In the middle of a toy robot's chest there's to be a round button, for looks only. Children will push it and pick at it, and it must never come out, since it's small enough to swallow. One per toy, 200,000 a year.

Take the flat seat on the torso as zero. A hexagonal cover is screwed down over it. The underside of that cover is 5.3 mm above the seat and its outer face 6.6 mm, with a round hole of 12.3 mm in the middle. Two screw bosses of the cover, 4.8 mm thick, come down to the seat 10 mm to either side of the centre. The button should stand out of the cover by 3 to 5 mm. The toy must survive a drop of 850 mm onto any side.

Swallowing is the risk, so the button is trapped and doesn't depend on glue.

It is a hollow cup of ABS, injection moulded. The body is 12 mm across, which leaves 0.15 mm all round in the cover's hole. A flange of 13.8 mm sits under the cover and overlaps the hole's edge by 0.75 mm all round. It clears the screw bosses by about 0.6 mm. Its top lies at 5.25 mm, so the button has only 0.05 mm of play and won't rattle.

The cup's open rim stands on the seat. A push or a fall therefore goes down the wall into the torso, and the flange isn't loaded. The button is 10.2 mm high and stands 3.6 mm out of the cover, with a rounded edge that is hard to grip. Walls of 1.1 to 1.3 mm keep the face free of sink marks. The mould parts at the flange, where the gate mark is hidden.

The part in CadQuery (millimetres):

```python
"""Chest centre."""

import cadquery as cq

HEX_SEAT = 32.4
HEX_STEP_FACE = 39
BUTTON_D, BUTTON_FACE = 12, 42.6

r, flange, tall = BUTTON_D / 2, HEX_STEP_FACE - 1.35 - HEX_SEAT, BUTTON_FACE - HEX_SEAT

result = (
    cq.Workplane("XZ")
    .moveTo(r - 1.2, 0)
    .lineTo(r - 0.1, 0)
    .lineTo(r, flange - 1.2)
    .lineTo(r + 0.9, flange - 1.2)
    .lineTo(r + 0.9, flange)
    .lineTo(r, flange)
    .lineTo(r - 0.05, tall - 2.6)
    .threePointArc((r - 0.9, tall - 0.8), (r - 2.6, tall))
    .lineTo(0, tall)
    .lineTo(0, tall - 1.3)
    .lineTo(r - 2.8, tall - 1.3)
    .threePointArc((r - 1.8, tall - 1.8), (r - 1.35, tall - 2.8))
    .close()
    .revolve(360, (0, 0), (0, 1))
)
```
